- Two of these guide a flat steel bar that slides up and down by 18 mm and frees the drawer latches of a robot by key.
- Datum: the face of the sheet metal rail behind the bar. An M4 thread in the rail marks each bush's axis.
- Bar: 3 mm thick, with upright slots 8.3 mm wide. It must stay on the rail yet slide freely when the screw is tight.
- Screw: M4 with a 7.6 mm button head.
- Load: about 20 N sideways in all, shared by the two.
- Used seldom, perhaps after months at rest; it must not seize. Dry, inside a cabinet.
- Yearly need: 40.

The bar has to slide while the screw is fully tight, so the bush takes the clamping itself and is slightly longer than the bar is thick. Its neck is 3.4 mm long against 3 mm of bar, which leaves 0.4 mm of play.

The neck is 8 mm across in an 8.3 mm slot. A head of 14 mm, 1.5 mm thick, laps the slot by almost 3 mm on each side and keeps the bar on the rail. The M4 screw's own head would be narrower than the slot and would let the bar off.

Brass suits a zinc-plated or bare steel bar that may stand still for months, as it neither rusts nor galls on it. At 10 N a bush, wear is no concern.

The 4.5 mm bore clears the screw. C360 cuts cleanly, and the piece is drilled, turned and parted off in one set-up.

The part in CadQuery (millimetres):

```python
"""Guide bush."""

import cadquery as cq

BAR_T = 3
GUIDE_D = 8
GUIDE_HEAD = (14, 1.5)
GUIDE_PLAY = 0.4
CLEAR = {3: 3.4, 4: 4.5, 5: 5.5, 6: 6.6, 8: 9}

GUIDE_NECK = BAR_T + GUIDE_PLAY

result = (
    cq.Workplane("XY")
    .circle(GUIDE_D / 2)
    .extrude(GUIDE_NECK)
    .faces(">Z")
    .workplane()
    .circle(GUIDE_HEAD[0] / 2)
    .extrude(GUIDE_HEAD[1])
    .faces(">Z")
    .workplane()
    .hole(CLEAR[4])
)
```
